This shaft winds the mainspring of a gramophone motor from the inside. Heights are from the top of the motor's lower plate.

- Bearings: 8 mm holes in two 2 mm plates, one just below 0 and one from 60 to 62.
- The spring barrel turns on the shaft through a bush of 10 mm bore, from 0 to 10.
- The spring is 30 mm wide and 0.55 mm thick, and lies from 11.3 to 41.3. Its first coils close to 18 mm inside diameter. Its inner end is doubled back into a hook with a 2.2 mm gap and a 3.5 mm leg.
- The barrel's cover has a 12.06 mm bore, from 41.5 to 43.
- The winding wheel has a 9 mm square bore, from 43.3 to 58.8, and must come off upwards. A thrust washer of 8 mm bore lies above it.
- Torque: 2 N m.
- Greased, enclosed; 10,000 a year.

Everything sits on one axis and goes on from the ends, so this is a stepped turning with a few milled faces. I use 42CrMo4, since the journals and the spring's anchorage must resist wear.

Journals of 7.94 mm run in the plates and a 9.94 mm step in the bush. The 18 mm core fills the spring's first coils and ends level with the spring's top edge. A rebate and a slit, 1 mm wide and 4 mm deep, leave a lip 2 mm thick at its free edge. The spring's hook closes round that lip and its leg lies in the slit, so no rivet or screw stands under the coils.

Above the core, an 11.9 mm step passes the cover and becomes an 8.92 mm square for the wheel. Shear in the square is about 2,000 / (0.208 x 8.92³) = 14 MPa. Its corners are rounded by the 11.9 mm turning.

The model, in CadQuery:

```python
"""Arbor. The top of the motor's lower plate, the brief's 0, is at z = LOW."""

import cadquery as cq

LOW = 22
HIGH = 82
MAIN_H = LOW + 6
WHEEL_T = 3
BARREL_H = 34
SPRING_W = 30
CORE_D = 18
SQUARE = 9
COVER_LUG = (8, 1.5)
BARREL_TOP = MAIN_H + WHEEL_T + BARREL_H
WHEEL_SEAT, WHEEL_TOP, HOOK_H = BARREL_TOP + 0.3, HIGH - 1.2, BARREL_TOP - COVER_LUG[1] - 0.2 - SPRING_W / 2
LIP_X = 7
LIP_SLIT = (1, 4)
ARBOR_STEPS = LOW - 3, (7.94, LOW), (9.94, MAIN_H + WHEEL_T + 1.2), (CORE_D, HOOK_H + SPRING_W / 2), (11.9, WHEEL_TOP - 0.1), (7.94, 85)


def shaft(start, *steps, edge=0.2):
    body, z = cq.Workplane("XY"), start
    for d, end in steps:
        body = body.union(cq.Workplane("XY", origin=(0, 0, z)).circle(d / 2).extrude(end - z))
        z = end
    return body.faces("<Z or >Z").edges().chamfer(edge)


# a square for the winding wheel
around_square = (
    cq.Workplane("XY", origin=(0, 0, WHEEL_SEAT))
    .circle(CORE_D / 2)
    .rect(SQUARE - 0.08, SQUARE - 0.08)
    .extrude(HIGH - WHEEL_SEAT)
)

# a rebate and a slit leave the lip
lip_plane = cq.Workplane("XY", origin=(LIP_X - LIP_SLIT[0], 0, LOW))
rebate = lip_plane.box(CORE_D, CORE_D, HIGH - LOW, centered=False).translate((0, -CORE_D, 0))
slit = lip_plane.box(*LIP_SLIT, HIGH - LOW, centered=False)

result = shaft(*ARBOR_STEPS).cut(around_square).cut(rebate.union(slit))
```
